A robot's leg lifts about a horizontal axis through a servo, and this part carries the leg round that axis through 180°. On one side it meets the servo's horn, with screw holes on a 16.7 mm circle. On the other it holds a bearing 8 mm outside. The two faces are 47.63 mm apart, and left and right legs have them swapped.

Near the axis, the corner of the servo's holder reaches out to a radius of 22.3 mm. The leg's hub has a 2 mm flange, 21 mm across, a 7.8 mm pilot and four holes on the same circle. It is held by 2-56 screws 6.35 mm long. The servo stalls at 0.94 N·m. Plan for 1,800 a year.

A fork supports the leg on both sides of the servo. I laser-cut it from 1.5 mm 5052-H32, bend up two cheeks 47.63 mm apart inside, and anodise it black. Bent square, they would have no play over the horn and the bearing, so I bend each cheek 0.6° open. At the axis that gives 2 × 25 × tan 0.6° = 0.5 mm to slip the fork on, and the screws then draw the cheeks in to 47.63 mm, at about 65 MPa in the sheet. Both cheeks are alike, each with a 7.99 mm bore reamed in line, so either can take the bearing and one part serves both hands. I ream them with the cheeks clamped in against a 47.63 mm block; reamed open, the bore would tip the bearing by 0.6° once the screws are tight.

The web's inner face is 25 mm from the axis, which would clear the 22.3 mm corner by 2.7 mm even on the centre line. The hub's screws reach 2.9 mm further in. On the centre line they would touch that corner, so the hub sits 19.3 mm to one side, where their ends pass at a radius of 29 mm.

At stall the two horn screws carry 0.94 / 0.0167 = 56 N each, or 17 MPa on the cheek's holes. The web is 25 mm wide and stands at 45° to the cheeks' length.

CAD program (FreeCAD, mm):

```python
"""Offset bracket, its cheeks as they stand once screwed up. The lift axis is Y; the leg leaves along -Z."""

import math
import FreeCAD as App
import Part
from FreeCAD import Vector

GAP = 47.63
PATTERN_BORE, PATTERN_HOLE, PATTERN_R = 8, 2.3, 8.35
BEARING_D = 8
CHEEK_SEAT = BEARING_D - 0.01
SHEET, BEND_R = 1.5, 1.5
BEND_OUT = SHEET + BEND_R
CHEEK_R, CHEEK_BLEND, WEB_ANGLE, WEB_DEPTH, WEB_W, WEB_OFFSET = 12, 16, 45, 26.5, 25, 19.3


def polar(radius, angle):
    return Vector(radius * math.cos(math.radians(angle)), radius * math.sin(math.radians(angle)), 0)


def erector_pattern(bore=PATTERN_BORE):
    holes = [Part.makeCylinder(bore / 2, SHEET)]
    for i in range(4):
        holes.append(Part.makeCylinder(PATTERN_HOLE / 2, SHEET, polar(PATTERN_R, 90 * i)))
    return Part.makeCompound(holes)


def bend_section(turn):
    """A quarter ring about the origin, in the quadrant that starts at this angle."""
    a, b, c = [polar(BEND_OUT, turn + step) for step in (0, 45, 90)]
    d, e, f = [polar(BEND_R, turn + step) for step in (90, 45, 0)]
    ring = Part.Wire([
        Part.Arc(a, b, c).toShape(),
        Part.LineSegment(c, d).toShape(),
        Part.Arc(d, e, f).toShape(),
        Part.LineSegment(f, a).toShape(),
    ])
    return Part.Face(ring)


def bracket_cheek():
    """A cheek about the lift axis, as far as its bend; the web lies below it."""
    bend, near, far = BEND_OUT - WEB_DEPTH, WEB_OFFSET - WEB_W / 2, WEB_OFFSET + WEB_W / 2
    across = polar(CHEEK_R, WEB_ANGLE)
    knee = Vector(far, across.y - (far - across.x) / math.tan(math.radians(WEB_ANGLE)), 0)
    setback = CHEEK_BLEND * math.tan(math.radians(WEB_ANGLE / 2))
    blend_centre = knee + Vector(-CHEEK_BLEND, -setback, 0)
    blend = [blend_centre + polar(CHEEK_BLEND, angle) for angle in (0, WEB_ANGLE / 2, WEB_ANGLE)]
    start = polar(CHEEK_R, WEB_ANGLE + 180)
    corners = [start, Vector(near, bend, 0), Vector(far, bend, 0), blend[0]]
    edges = [Part.LineSegment(p, q).toShape() for p, q in zip(corners, corners[1:])]
    edges += [
        Part.Arc(*blend).toShape(),
        Part.LineSegment(blend[2], across).toShape(),
        Part.Arc(across, polar(CHEEK_R, WEB_ANGLE + 90), start).toShape(),
    ]
    cheek = Part.Face(Part.Wire(edges)).extrude(Vector(0, 0, SHEET))
    return cheek.cut(erector_pattern(bore=CHEEK_SEAT))


def bracket_web():
    """The web between its bends."""
    width = GAP - 2 * BEND_R
    web = Part.makeBox(WEB_W, width, SHEET, Vector(WEB_OFFSET - WEB_W / 2, -width / 2, 0))
    return web.cut(erector_pattern().translated(Vector(WEB_OFFSET, 0, 0)))


web = bracket_web().translated(Vector(0, 0, -WEB_DEPTH))

# section x along Y, section y along Z
bend = bend_section(180).extrude(Vector(0, 0, WEB_W))
bend.Placement = App.Placement(
    Vector(WEB_OFFSET - WEB_W / 2, BEND_R - GAP / 2, BEND_OUT - WEB_DEPTH),
    App.Rotation(Vector(1, 1, 1), 120),
)

# cheek y along Z, its thickness outwards along -Y
cheek = bracket_cheek()
cheek.Placement = App.Placement(Vector(0, -GAP / 2, 0), App.Rotation(Vector(1, 0, 0), 90))

side = cheek.fuse(bend)
bracket = web.fuse([side, side.mirror(Vector(0, 0, 0), Vector(0, 1, 0))]).removeSplitter()

result = bracket
Part.show(result)
```
